A tilting yoke hangs from this arm, ahead of the two servos that drive it. Take x forward from the front face of a 4 mm servo plate and z up from the beam that the arm stands on. The pivot's socket needs a seat facing down at x 64.5, z 45.8, for a spigot 13 mm in diameter and 2 mm high with a flat 5.6 mm from its axis, toward +y. The plate's back has a mortise 22.7 mm wide, 20.2 mm high and 1.6 mm deep, centred at z 12, and the plate ends at z 26. The beam has 45° conical pegs, 8 mm wide and 1.2 mm high, at x -13 and -26, with M3 screws that rise to z 8. The servos leave 36 mm between them. With their cranks level, both servos stalled together put 27 N on the pivot, up or down; 100 a year, at up to 50 °C.

The load path is a hook: foot, post, bend and beam. It is printed in PETG on its side, so every layer follows that hook and bending doesn't pull layers apart.

The post is the critical section. Just above the plate it is 22.5 x 4.5 mm and sees 27 x 70.8 / 75.9 = 25 MPa. That is half of the 50 MPa or so that PETG bears at room temperature, but some 70% of the 35 MPa or so that it bears at 50 °C. The beam can be 4 mm, because where the bend ends the lever is only 48.5 mm: 22 MPa. Radii of 20 mm inside and 12 mm outside swell the corner to about 9 mm.

A 1.5 mm tenon fits the plate's mortise with 0.1 mm a side for glue. The socket's pocket has a matching flat, which sets the socket's angle and takes torque when its nut is tightened.

The foot is 9 mm high, so the M3 screws end inside it, forming their own thread in 2.5 mm pilots. Conical seats over the beam's pegs locate it.

The model, in CadQuery:

```python
"""Overhead arm. Origin: on the plate's front plane, level with the foot's sole. ARM_Z and TENON_Z count from 36 mm lower, the end of the leg under the beam."""

import cadquery as cq

GLUE_GAP = 0.1  # a side, in glued seats
LEAD_IN = 0.4
PLATE_T = 4
BEAM_T = 4
LEG_H = 32
BEAM_TOP = LEG_H + BEAM_T
PEG_D = 8  # conical locating pegs on the beam
PEG_H = 1.2
ARM_W = 22.5
ARM_T = 4
ARM_POST_T = 4.5  # the upright part
ARM_Z = 81.8  # underside
ARM_TIP = 74.2
ARM_INNER_R = 20
ARM_OUTER_R = 12
FOOT_L = 29
FOOT_H = 9
FOOT_R = 1
FOOT_SCREWS = (-13, -26)  # x
FOOT_PILOT = 2.5  # the M3 screws form their own thread
TENON_H = 20  # into the back of the plate
TENON_T = 1.5
TENON_Z = 48  # middle
PIVOT_X = 64.5
THREAD_D = 15
SPIGOT_D = 13  # socket into the arm
SPIGOT_H = 2
SPIGOT_FLAT = 5.6  # from the axis

front, back = -PLATE_T, -PLATE_T - ARM_POST_T
under, top = ARM_Z - BEAM_TOP, ARM_Z + ARM_T - BEAM_TOP
tip = ARM_TIP - ARM_W / 2

arm = (
    cq.Workplane("XZ")
    .polyline([(front, 0), (front, under), (tip, under), (tip, top), (back, top), (back, FOOT_H), (front - FOOT_L, FOOT_H), (front - FOOT_L, 0)])
    .close()
    .extrude(ARM_W / 2, both=True)
)
for (x, z), radius in (((front, under), ARM_INNER_R), ((back, top), ARM_OUTER_R), ((back, FOOT_H), FOOT_R)):
    arm = arm.edges("|Y").edges(cq.selectors.NearestToPointSelector((x, 0, z))).fillet(radius)

tenon = (
    cq.Workplane("XY", origin=(front, 0, TENON_Z - BEAM_TOP))
    .box(TENON_T, ARM_W, TENON_H, centered=(False, True, True))
    .faces(">X")
    .edges("|Y")
    .chamfer(LEAD_IN)
)
arm = arm.union(tenon)
arm = arm.union(cq.Workplane("XY", origin=(tip, 0, under)).circle(ARM_W / 2).extrude(ARM_T))

# pocket for the socket, with its flat
pocket = (
    cq.Workplane("XY", origin=(PIVOT_X, 0, under))
    .circle(SPIGOT_D / 2 + GLUE_GAP)
    .extrude(SPIGOT_H)
    .cut(
        cq.Workplane("XY", origin=(PIVOT_X, SPIGOT_FLAT + GLUE_GAP, under))
        .box(THREAD_D, THREAD_D, SPIGOT_H, centered=(True, False, False))
    )
)
arm = arm.cut(pocket)

# pilot holes and the seats of the beam's pegs
seat_h = PEG_H + GLUE_GAP
pilot = (
    cq.Workplane("XZ")
    .polyline([
        (0, 0),
        (PEG_D / 2 + GLUE_GAP, 0),
        (PEG_D / 2 - PEG_H, seat_h),
        (FOOT_PILOT / 2 + LEAD_IN, seat_h),
        (FOOT_PILOT / 2, seat_h + LEAD_IN),
        (FOOT_PILOT / 2, FOOT_H),
        (0, FOOT_H),
    ])
    .close()
    .revolve(360, (0, 0, 0), (0, 1, 0))
)
for x in FOOT_SCREWS:
    arm = arm.cut(pilot.translate((x, 0, 0)))

result = arm
```
